A sealed servo motor needs a rear end piece, 5,000 a year, to carry bearing, position sensor, board and terminal box. Stations run rearward from its joint with the 114 mm square body; positions (right, up) are seen from behind. The body offers a 108 mm bore 6 mm deep, a 3 mm pin 3 mm proud at (-23.5, -52) and M5 screws at (±51, ±31); a key must pass the corners to the motor's M8 mounting screws at (±46, ±46); the bearing, 40 x 12 mm, starts at 21 and brings 270 N; the 52.4 mm sensor spans 37 to 59, with three M3 screws on a 64 mm circle; the board sits at 68 on M3 screws at (42.5, ±14) and (-33, ±30); a cover with a 104 mm spigot closes it at 86, on M3 screws at (±32.5, ±45). The box face, 83 x 51 mm, lies 64.5 above the axis, centred at 44, with lid screws at ±37.5 by ±21.5; terminals sit 3 lower, on two M3 screws at 52.5 and two rests at 38.5, all ±16.5 across, and an M4 earth screw goes in at face height at 61, 7 to the left. It meets water jets and 100 °C.

So many seats and bosses at 5,000 a year call for die casting, in A380. The barrel and both inner rooms draw along the axis at 0.6 degrees, and a slide forms the box pocket from above.

A 3.5 mm wall carries the bearing hub, stiffened by six ribs 3 mm wide and 10 mm high. The wall also parts two windows in the box floor, so power leads and signal wires stay separate. Bearing and sensor seats are both turned from the rear, which keeps them concentric, and a groove behind the bearing takes a circlip.

Machined cast faces carry 0.5 mm of stock. The front spigot's groove leaves 1.15 mm for a 1.5 mm O-ring, a squeeze of 23%. The tie screws pass through a 5.5 mm lug plate with grooved corners. The board's posts run into the barrel wall, so they are not slender pins.

The model, in CadQuery:

```python
"""Rear housing.

The joint face is z = 0 and z runs forward, so the brief's stations are minus z; x runs to the left, seen from behind.
REAR_BEARING_AT, RESOLVER_AT, BOARD_AT and BOX_AT count from the motor's front face, 173 ahead of the joint.
POSTS are given as (right, up), seen from behind. In the box's plan, x runs forward from its centre and y to the left.
"""

import math
import cadquery as cq

STOCK = 0.5  # on the cast faces that are machined
DRAFT, SHELL_DRAFT, RIB_DRAFT = 1.5, 0.6, 3
LEAD_IN = 0.5
SLIP = 0.04
SPIGOT_PLAY = 0.08
CLEARANCE = {3: 3.4, 4: 4.5, 5: 5.5}
QUADRANTS = ((1, 1), (-1, 1), (-1, -1), (1, -1))
BEYOND = 80  # a radius outside every turned piece
FLANGE = 115
FLANGE_T = 9
RIB_W = 3
REAR_BEARING, REAR_BEARING_AT = (17, 40, 12, 24.4), -206  # 6203, located
BORE_CLIP = (40, 42.5, 1.75, 1.85, 3.9)  # DIN 472
HOUSING_L = 164
GROOVE_R, EDGE_R = 10, 2.5
HOUSING_END = -FLANGE_T - HOUSING_L
SPIGOT_L = 5.5
REGISTER_L = 6
REAR_SPIGOT_D, REGISTER_LEAD = 108, 30  # degrees of the lead-in
GLAND_W = 2
GLAND_DEPTH = 1.15
GLAND_AT = 1.6
TIE_X, TIE_Y = 51, 31
TIES = [(sx * TIE_X, sy * TIE_Y) for sx, sy in QUADRANTS]
DOWEL = (23.5, -52)
DOWEL_OUT = 3
DOWEL_HOLE = 3.2
RESOLVER_D = 52.4
RESOLVER_L = 22
RESOLVER_AT = -232
CLAMP_RING_NIP = 0.5
RING_SCREW_R, RING_SCREW_ANGLES = 32, (90, 210, 330)
LUG_T, SHELL_D, REAR_L = 5.5, 109, 86
RAILS_W, RAILS_H, RAIL_R = 75, 100, 5  # the four screw ribs
SHELL_BORE, BULKHEAD, BULKHEAD_T, REAR_BOSS_D, REAR_BOSS_FACE, SHOULDER_D = 103, -33.5, 3.5, 48, -19, 35
GUSSETS, GUSSET_H = 6, 10
SEAM_H = 1
SEAM_STEP = 0.4
COVER_SPIGOT_D = 104
COVER_SCREWS = [(sx * (RAILS_W / 2 - RAIL_R), sy * (RAILS_H / 2 - RAIL_R)) for sx, sy in QUADRANTS]
RAIL_ROOTS, RAIL_PIN = [(sx * 33, sy * 45.5) for sx, sy in QUADRANTS], (3.2, 10)  # each screw rib is cored at its root
TAP_DEPTH = {3: 9, 4: 11}  # drilled depth of the blind threads
BOARD_AT = -241
SADDLE_X, SADDLE_Y, POST_D = 42.5, 14, 7
POSTS = [(SADDLE_X, SADDLE_Y), (SADDLE_X, -SADDLE_Y), (-33, -30), (-33, 30)]
BOX_AT, BOX_TOP, BOX_L, BOX_W, BOX_CORNER = -217, 64.5, 83, 51, 3
BOX_BLEND = 1.5
BOX_RIM_H, BOX_OVERHANG = 6, 1.5
POCKET_L, POCKET_W, POCKET_CUT, POCKET_FLOOR = 76, 44, 9.5, 50.5
WINDOWS = [(22, 20, 37), (-27.5, 9, 26)]  # middle, length, width: power leads, signal wires
LID_SCREWS = [(sx * 37.5, sy * 21.5) for sx, sy in QUADRANTS]
CARRIER_Z = -3
CARRIER_SCREWS, CARRIER_RESTS = ([(x, side * 16.5) for side in (-1, 1)] for x in (-8.5, 5.5))
EARTH = (-17, 7)
BOSS_D = 9


def lean(height, angle=DRAFT):
    """How far a drafted wall moves over that height."""
    return height * math.tan(math.radians(angle))


def polar(radius, angle):
    return radius * math.cos(math.radians(angle)), radius * math.sin(math.radians(angle))


def both_sides(half):
    """A closed outline from its half on the plus side of y."""
    return [(x, -y, *r) for x, y, *r in half] + half[::-1]


def outline(points):
    """A sketch through (x, y) or (x, y, corner radius) points."""
    corners = [p[:2] for p in points]
    if sum(a[0] * b[1] - a[1] * b[0] for a, b in zip(corners, corners[1:] + corners[:1])) < 0:
        corners.reverse()
    sketch = cq.Sketch().polygon(corners + corners[:1])
    for x, y, radius in (p for p in points if len(p) == 3):
        sketch = sketch.reset().vertices(cq.selectors.NearestToPointSelector((x, y, 0))).fillet(radius)
    return sketch.reset()


def rounded_rectangle(length, width, radius):
    return cq.Sketch().rect(length, width).vertices().fillet(radius).reset()


def turned(points):
    """The ring that a section of (radius, z) points sweeps around the axis."""
    return cq.Workplane("XZ").placeSketch(outline(points)).revolve(360, (0, 0, 0), (0, 1, 0))


def outside_cut(profile, free_end):
    """What the lathe takes away outside a profile that starts at the work's free end."""
    return turned([*profile, (profile[-1][0], free_end), (profile[0][0], free_end)])


def inside_cut(profile):
    return turned([*profile, (0, profile[-1][1]), (0, profile[0][1])])


def groove_cut(d0, d1, z0, z1):
    return turned([(d0 / 2, z0), (d1 / 2, z0), (d1 / 2, z1), (d0 / 2, z1)])


def spigot(d, face, way):
    """A spigot that stands on a joint face, from its tip outward."""
    r, tip = (d - SPIGOT_PLAY) / 2, face + way * SPIGOT_L
    return [(r - LEAD_IN, tip), (r, tip - way * LEAD_IN), (r, face), (BEYOND, face)]


def gland(d, face, way):
    """The O-ring groove of such a spigot: diameters and heights."""
    return d - 2 * GLAND_DEPTH, d, face + way * GLAND_AT, face + way * (GLAND_AT + GLAND_W)


def register(d, face, way, floor_d):
    """The bore that takes a spigot, with a lead-in for the O-ring."""
    floor = face + way * REGISTER_L
    return [(d / 2 + LEAD_IN, face), (d / 2, face + way * LEAD_IN / lean(1, REGISTER_LEAD)), (d / 2, floor), (floor_d / 2, floor)]


def seat(d, mouth, floor):
    """A bore with a chamfered mouth."""
    return [(d / 2 + LEAD_IN, mouth), (d / 2, mouth + math.copysign(LEAD_IN, floor - mouth)), (d / 2, floor)]


RESOLVER_FLOOR = RESOLVER_AT + RESOLVER_L - HOUSING_END
RESOLVER_RIM = RESOLVER_AT + CLAMP_RING_NIP - HOUSING_END
BORE_CLIP_AT = REAR_BEARING_AT - HOUSING_END
REAR_SHOULDER = BORE_CLIP_AT + REAR_BEARING[2]
POST_TOP = BOARD_AT - HOUSING_END
BOX_MID = BOX_AT - HOUSING_END
FACED_R = RING_SCREW_R + POST_D / 2 + 1
REAR_SEATS = [(FACED_R, RESOLVER_RIM - 1), (FACED_R, RESOLVER_RIM),
              *seat(RESOLVER_D + SLIP, RESOLVER_RIM, RESOLVER_FLOOR), *seat(REAR_BEARING[1], RESOLVER_FLOOR, REAR_SHOULDER),
              (SHOULDER_D / 2, REAR_SHOULDER), (SHOULDER_D / 2, REAR_BOSS_FACE + 1)]
BORE_GROOVE = (BORE_CLIP[1], BORE_CLIP[0] - 1, BORE_CLIP_AT, BORE_CLIP_AT - BORE_CLIP[3])


def grooved_square(across, flat):
    """The housing's outline: four flats, and four corner grooves that let a key reach the mounting screws."""
    a, f = across / 2, flat / 2
    quarter = [(a, f, EDGE_R), (f, f, GROOVE_R), (f, a, EDGE_R)]
    return outline([(c * x - s * y, s * x + c * y, r) for c, s in ((1, 0), (0, 1), (-1, 0), (0, -1)) for x, y, r in quarter])


def box_plane(height):
    """The terminal box's plan in the rear housing, at a height over the axis."""
    return cq.Plane(origin=(0, height, BOX_MID), xDir=(0, 0, 1), normal=(0, 1, 0))


def octagon(length, width, cut):
    x, y = length / 2, width / 2
    return both_sides([(-x, y - cut, 2), (cut - x, y, 2), (x - cut, y, 2), (x, y - cut, 2)])


POCKET = octagon(POCKET_L, POCKET_W, POCKET_CUT)


def pedestal():
    """The terminal box's base, with its pocket and bosses."""
    x, front, rear = BOX_L / 2, (BOX_W + lean(BOX_L, SHELL_DRAFT)) / 2, (BOX_W - lean(BOX_L, SHELL_DRAFT)) / 2
    foot = RAILS_H / 2 - 4
    block = (
        cq.Workplane(box_plane(foot))
        .placeSketch(outline(both_sides([(-x, rear, BOX_CORNER), (x, front, BOX_CORNER)])))
        .extrude(BOX_TOP + STOCK - foot)
    )
    undercut = (
        cq.Workplane(box_plane(foot))
        .center(-x, 0)
        .rect(2 * BOX_OVERHANG, 2 * BOX_W)
        .extrude(BOX_TOP - BOX_RIM_H - foot)
    )
    pocket = (
        cq.Workplane(box_plane(BOX_TOP + STOCK))
        .placeSketch(outline(POCKET))
        .extrude(POCKET_FLOOR - BOX_TOP - STOCK, taper=RIB_DRAFT)
    )

    carrier_h = BOX_TOP + CARRIER_Z - POCKET_FLOOR
    root = POST_D + 2 * lean(carrier_h, RIB_DRAFT)
    carrier_posts = (  # joined to the side wall
        cq.Workplane(box_plane(POCKET_FLOOR))
        .pushPoints([(bx, by + math.copysign(2.2, by)) for bx, by in CARRIER_SCREWS + CARRIER_RESTS])
        .slot2D(4.4 + root, root, 90)
        .extrude(carrier_h, taper=RIB_DRAFT)
    )
    earth_h = BOX_TOP + STOCK - POCKET_FLOOR
    earth_boss = cq.Solid.makeCone(
        BOSS_D / 2 + lean(earth_h, RIB_DRAFT), BOSS_D / 2, earth_h,
        box_plane(POCKET_FLOOR).toWorldCoords(EARTH), cq.Vector(0, 1, 0),
    )
    return block.cut(undercut).cut(pocket).union(carrier_posts).union(earth_boss)


def pedestal_blend():
    """The fillet between the box's side and the screw rib, on the plus side of x."""
    ends = []
    for z in (-LUG_T, BOX_MID - BOX_L / 2 + BOX_OVERHANG + BOX_CORNER):
        x, y = (BOX_W + 2 * lean(z - BOX_MID, SHELL_DRAFT / 2)) / 2, RAILS_H / 2 + lean(z + LUG_T, SHELL_DRAFT)
        reach = BOX_BLEND + 0.1
        end = outline([(x - 1, y - 1), (x + reach, y - 1), (x + reach, y), (x, y, BOX_BLEND), (x, y + reach), (x - 1, y + reach)])
        ends.append(end.moved(cq.Location((0, 0, z))))
    return cq.Workplane("XY").placeSketch(*ends).loft()


def shell(end, inset=0):
    """The rear housing's barrel and screw ribs, from the lugs to that height."""
    length = -end - LUG_T
    barrel = cq.Solid.makeCone(
        SHELL_D / 2 - inset - lean(length, SHELL_DRAFT), SHELL_D / 2 - inset, length, cq.Vector(0, 0, end)
    )
    return (
        cq.Workplane(cq.Plane(origin=(0, 0, -LUG_T), xDir=(1, 0, 0), normal=(0, 0, -1)))
        .placeSketch(rounded_rectangle(RAILS_W - 2 * inset, RAILS_H - 2 * inset, RAIL_R - inset))
        .extrude(length, taper=SHELL_DRAFT)
        .union(barrel)
    )


def box_windows():
    return (
        cq.Workplane(box_plane(SHELL_D / 2 + 1))
        .placeSketch(*[rounded_rectangle(length, width, 3).moved(cq.Location((middle, 0, 0))) for middle, length, width in WINDOWS])
        .extrude(-12, taper=RIB_DRAFT)
    )


def tied_boss(plane, spot, angle, d, reach, height):
    """A boss that runs along its own x into a wall."""
    return (
        cq.Workplane(plane)
        .transformed(rotate=(0, 0, angle), offset=(*spot, 0))
        .moveTo(0, -d / 2)
        .lineTo(reach, -d / 2)
        .lineTo(reach, d / 2)
        .lineTo(0, d / 2)
        .threePointArc((-d / 2, 0), (0, -d / 2))
        .close()
        .extrude(height, taper=DRAFT)
    )


def rear_rooms():
    end, wall_back = -REAR_L - STOCK, BULKHEAD - BULKHEAD_T
    shoulder_r, bearing_r, resolver_r = SHOULDER_D / 2 - STOCK, REAR_BEARING[1] / 2 - STOCK, RESOLVER_D / 2 - STOCK
    return inside_cut([(SHELL_BORE / 2, SPIGOT_L), (SHELL_BORE / 2 - lean(SPIGOT_L - BULKHEAD, SHELL_DRAFT), BULKHEAD, 0.8), (REAR_BOSS_D / 2 + 0.7, BULKHEAD, 1.5),
                       (REAR_BOSS_D / 2, REAR_BOSS_FACE), (shoulder_r, REAR_BOSS_FACE), (shoulder_r, REAR_SHOULDER - STOCK), (bearing_r - 0.35, REAR_SHOULDER - STOCK),
                       (bearing_r + 0.25, RESOLVER_FLOOR - STOCK), (resolver_r - 0.35, RESOLVER_FLOOR - STOCK), (resolver_r + 0.25, RESOLVER_RIM - STOCK),
                       (resolver_r + 4, RESOLVER_RIM - STOCK), (resolver_r + 4.7, wall_back, 1.5), (SHELL_BORE / 2 - lean(wall_back - end, SHELL_DRAFT), wall_back, 0.8), (SHELL_BORE / 2, end)])


def rear_housing_casting():
    end, wall_back, spigot_r = -REAR_L - STOCK, BULKHEAD - BULKHEAD_T, REAR_SPIGOT_D / 2 + STOCK
    blend = pedestal_blend()
    casting = (
        cq.Workplane("XY", origin=(0, 0, -LUG_T))
        .placeSketch(grooved_square(FLANGE, RAILS_W + 0.5))
        .extrude(LUG_T + STOCK, taper=DRAFT)
        .union(cq.Solid.makeCone(spigot_r, spigot_r - 0.2, SPIGOT_L - STOCK, cq.Vector(0, 0, STOCK)))
        .union(shell(end, SEAM_STEP))
        .union(shell(SEAM_H - REAR_L))
        .union(pedestal())
        .union(blend)
        .union(blend.mirror("YZ"))
        .cut(rear_rooms())
        .cut(box_windows())
    )
    pin_d, pin_l = RAIL_PIN
    for x, y in RAIL_ROOTS:
        casting = casting.cut(
            cq.Solid.makeCone(pin_d / 2, pin_d / 2 - lean(pin_l), pin_l, cq.Vector(x, y, STOCK), cq.Vector(0, 0, -1))
        )
    casting = casting.union(
        cq.Workplane("XY", origin=(0, 0, BULKHEAD))
        .polarArray((REAR_BOSS_D + SHELL_BORE) / 4, 0, 360, GUSSETS)
        .rect((SHELL_BORE - REAR_BOSS_D) / 2 + 2, RIB_W)
        .extrude(GUSSET_H, taper=RIB_DRAFT)
    )
    behind = cq.Plane(origin=(0, 0, wall_back), xDir=(-1, 0, 0), normal=(0, 0, -1))
    for a in RING_SCREW_ANGLES:  # bosses for the resolver's clamp ring
        height = wall_back - RESOLVER_RIM
        casting = casting.union(
            tied_boss(behind, polar(RING_SCREW_R, a), a + 180, POST_D + 2 * lean(height), 4.5, height + STOCK)
        )
    for x, y in POSTS:  # posts for the board, joined to the shell
        height = wall_back - POST_TOP
        casting = casting.union(
            tied_boss(behind, (x, y), math.degrees(math.atan2(y, x)), POST_D + 2 * lean(height), 8, height)
        )
    return casting


REAR_TAPS = [(COVER_SCREWS, -REAR_L, 3), ([polar(RING_SCREW_R, a) for a in RING_SCREW_ANGLES], RESOLVER_RIM, 3),
             ([(-x, y) for x, y in POSTS], POST_TOP, 3)]
BOX_TAPS = [(LID_SCREWS, 0, 3), (CARRIER_SCREWS, CARRIER_Z, 3), ([EARTH], 0, 4)]
COVER_REGISTER = register(COVER_SPIGOT_D, -REAR_L, 1, SHELL_BORE - 1)

# the rear end and the box's top are faced to this block
faced = (
    cq.Workplane("XY")
    .box(2 * BEYOND, BEYOND + BOX_TOP, REAR_L + BEYOND, centered=(True, False, False))
    .translate((0, -BEYOND, -REAR_L))
)

rear = (
    rear_housing_casting()
    .cut(outside_cut(spigot(REAR_SPIGOT_D, 0, 1), SPIGOT_L + 1))
    .cut(groove_cut(*gland(REAR_SPIGOT_D, 0, 1)))
    .intersect(faced)
    .cut(inside_cut(COVER_REGISTER))
    .cut(inside_cut(REAR_SEATS))
    .cut(groove_cut(*BORE_GROOVE))
    .cut(cq.Workplane("XY").pushPoints(TIES).circle(CLEARANCE[5] / 2).extrude(-LUG_T))
    .cut(cq.Workplane("XY").pushPoints([DOWEL]).circle(DOWEL_HOLE / 2).extrude(-DOWEL_OUT - 1))
)
for spots, mouth, thread in REAR_TAPS:
    rear = rear.cut(
        cq.Workplane("XY", origin=(0, 0, mouth)).pushPoints(spots).circle(thread / 2).extrude(TAP_DEPTH[thread])
    )
for spots, mouth, thread in BOX_TAPS:
    rear = rear.cut(
        cq.Workplane(box_plane(BOX_TOP + mouth)).pushPoints(spots).circle(thread / 2).extrude(-TAP_DEPTH[thread])
    )

result = rear
```
